This is the fixed part of a small outrunner motor, which joins stator and bearings to a drone's arm. Heights z are from the arm's face.

- Arm: four M2 screws from below on a 9 mm circle, entering 1.8 to 2 mm
- Bearings 1.5 x 4 x 2 mm: the lower at z 0 to 2, the upper at z 9.1 to 11.1
- Stator core: bore 5 mm, z 4 to 10, glued on; windings reach down to about z 3
- The bell turns around it, 14.2 mm across, with its lower edge at z 2.9
- Three winding tails of 0.6 mm come down from the stator and leave sideways along the arm, under a heat-shrink sleeve
- Lift of 1.8 N pulls the shaft up against the lower bearing; torque reaction is up to 25 mN m
- Cooling air has to get in from below
- 40,000 a year

Both bearing seats must be round and in line, so the base is turned from aluminium 6061 bar, then milled and tapped. Aluminium also leads the stator's heat to the foot, where the air enters.

A tube of 4.96 mm carries the core, with 0.02 mm a side for glue, and a 6 mm shoulder sets its height. Inside, the seats are 3.99 mm, held to ±0.006 mm for a light press. The 3.2 mm bore between them leaves a shoulder for each bearing; the lower one takes the lift.

The foot is 14.2 mm across and 2.4 mm high, which leaves 0.5 mm under the bell. Four round reliefs, 1.6 mm high, cut its rim into four feet under a 0.8 mm ring. The screws are in the feet, in full-depth threads, and a 2 mm entry engages five turns. Four curved slots above the reliefs lead inwards. Air enters by three of these ways, and the winding tails leave by the fourth, so they need no hole of their own.

CAD program (CadQuery, mm):

```python
"""Motor base. Four feet under a ring, and the tube that carries the stator and both bearings."""

import math
import cadquery as cq

M2 = 2
MOTOR_PCD = 9
MOTOR_D = 14.2
FOOT_H, RELIEF_H, RELIEF_R = 2.4, 1.6, 3.25
BEARING_D = 4
BEARING_W = 2
SEAT_D = BEARING_D - 0.01  # the middle of N7
TUBE_D, TUBE_BORE, TUBE_TOP, SHOULDER_D = 4.96, 3.2, 11.1, 6
AIR_SLOT_R = 5
BASE_SLOTS = (4, 14, 2.5, 0)
STATOR_Z = 4


def polar(r, degrees):
    return r * math.cos(math.radians(degrees)), r * math.sin(math.radians(degrees))


MOTOR_HOLES = [polar(MOTOR_PCD / 2, 45 + 90 * k) for k in range(4)]


def turned(profile):
    """A half section through (radius, z)."""
    return cq.Workplane("XZ").polyline(profile).close().revolve(360, (0, 0), (0, 1))


def air_slots(count, arc, width, first):
    inner, outer = AIR_SLOT_R - width / 2, AIR_SLOT_R + width / 2
    slots = cq.Workplane("XY")
    for k in range(count):
        middle = first + 360 * k / count
        start, end = middle - arc / 2, middle + arc / 2
        slots = (
            slots.moveTo(*polar(outer, start))
            .threePointArc(polar(outer, middle), polar(outer, end))
            .tangentArcPoint(polar(inner, end), relative=False)
            .threePointArc(polar(inner, middle), polar(inner, start))
            .tangentArcPoint(polar(outer, start), relative=False)
            .close()
        )
    return slots


seat, bore, lead = SEAT_D / 2, TUBE_BORE / 2, 0.1
base = turned([
    (seat + lead, 0), (MOTOR_D / 2 - 0.2, 0), (MOTOR_D / 2, 0.2), (MOTOR_D / 2, FOOT_H), (SHOULDER_D / 2, FOOT_H),
    (SHOULDER_D / 2, STATOR_Z), (TUBE_D / 2, STATOR_Z), (TUBE_D / 2, TUBE_TOP - lead), (TUBE_D / 2 - lead, TUBE_TOP),
    (seat + lead, TUBE_TOP), (seat, TUBE_TOP - lead), (seat, TUBE_TOP - BEARING_W), (bore, TUBE_TOP - BEARING_W),
    (bore, BEARING_W), (seat, BEARING_W), (seat, lead)])
reliefs = cq.Workplane("XY").polarArray(MOTOR_D / 2, 0, 360, 4).circle(RELIEF_R).extrude(RELIEF_H)
holes = cq.Workplane("XY").pushPoints(MOTOR_HOLES).circle(M2 / 2).extrude(FOOT_H)

result = base.cut(reliefs).cut(air_slots(*BASE_SLOTS).extrude(FOOT_H)).cut(holes)
```
